A robot joint is locked by a small pin that springs up into a spoked wheel. You're designing the piece that the pin slides in. Heights are from the top of the joint's rear plate, on the pin's axis.

The pin's foot is 3.96 mm in diameter. Its lower end moves between -8.5 mm (free) and -5.5 mm (locked), and its 10 mm collar comes down to +1.5 mm. Under it stands a coil spring of 3.6 mm outside diameter, whose lower end rests at -14 mm. The spring pushes with only 1.3 to 2 N, and the pin must rise without delay.

Your piece is carried by a rubber sleeve, 5.8 mm in free bore, from 0 to -13 mm. Below the sleeve an 8 mm hole is open down to -15.5 mm. If the pin springs up while the joint turns at full speed, a spoke strikes it sideways with 1.4 kN at +5.5 mm. Six go into each arm, 6,000 a year.

A sideways blow of 1.4 kN above the mouth presses the pin hard against a thin wall, so this is a 42CrMo4 cup, turned and reamed.

The body is 6 mm in diameter, which squeezes into the 5.8 mm rubber bore. A 7 mm head, 1 mm high, rests on the rubber and stops the cup from sinking; it stays 0.5 mm under the pin's collar.

The 4.00 mm bore gives the foot 0.04 mm of play. It is reamed down to -10 mm, so about 9 mm of the foot is guided when free and 6 mm when locked. Below that the hole stays at 3.9 mm, enough for the 3.6 mm spring, and ends in a floor at -14 mm.

A 2 mm vent goes through the floor. Without it the rising pin would draw against trapped air, with less than 2 N to move it.

The part in build123d (millimetres):

```python
"""Brake guide."""

import math
from build123d import *

LEAD_IN, EDGE = 0.5, 0.3
FOOT_D = 4
FOOT_LENGTH = 10
SPRING_SEAT = 14
GUIDE_D, GUIDE_HEAD, GUIDE_TOP, GUIDE_ROOM, GUIDE_VENT = 6, 7, 1, 3.9, 2


def chamfered(points):
    """A closed outline of (r, z); a third number breaks that corner."""
    out = []
    for before, here, after in zip(points[-1:] + points[:-1], points, points[1:] + points[:1]):
        if len(here) == 2:
            out.append(here)
            continue
        for other in (before, after):
            share = here[2] / math.dist(here[:2], other[:2])
            out.append((here[0] + (other[0] - here[0]) * share, here[1] + (other[1] - here[1]) * share))
    return out


def spin(points, mode=Mode.ADD, rounds=()):
    """Revolves an outline about z. rounds: (r, z, radius) of the corners that are filleted."""
    with BuildSketch(Plane.XZ) as section:
        with BuildLine():
            Polyline(chamfered(points), close=True)
        make_face()
        for r, z, radius in rounds:
            fillet(section.vertices().sort_by_distance((r, z, 0))[0], radius)
    revolve(section.sketch, Axis.Z, mode=mode)


def brake_guide_profile():
    """From the top of the rear plate. A steel cup for the pin's foot and its spring, vented so that air doesn't damp them."""
    body, vent, bottom = GUIDE_D / 2, GUIDE_VENT / 2, -SPRING_SEAT - 1
    return [(vent, bottom), (body, bottom, LEAD_IN), (body, 0), (GUIDE_HEAD / 2, 0), (GUIDE_HEAD / 2, GUIDE_TOP, EDGE),
            (FOOT_D / 2, GUIDE_TOP, EDGE), (FOOT_D / 2, -FOOT_LENGTH), (GUIDE_ROOM / 2, -FOOT_LENGTH), (GUIDE_ROOM / 2, -SPRING_SEAT), (vent, -SPRING_SEAT)]


profile = brake_guide_profile()

with BuildPart() as piece:
    spin(profile)

result = piece.part
```
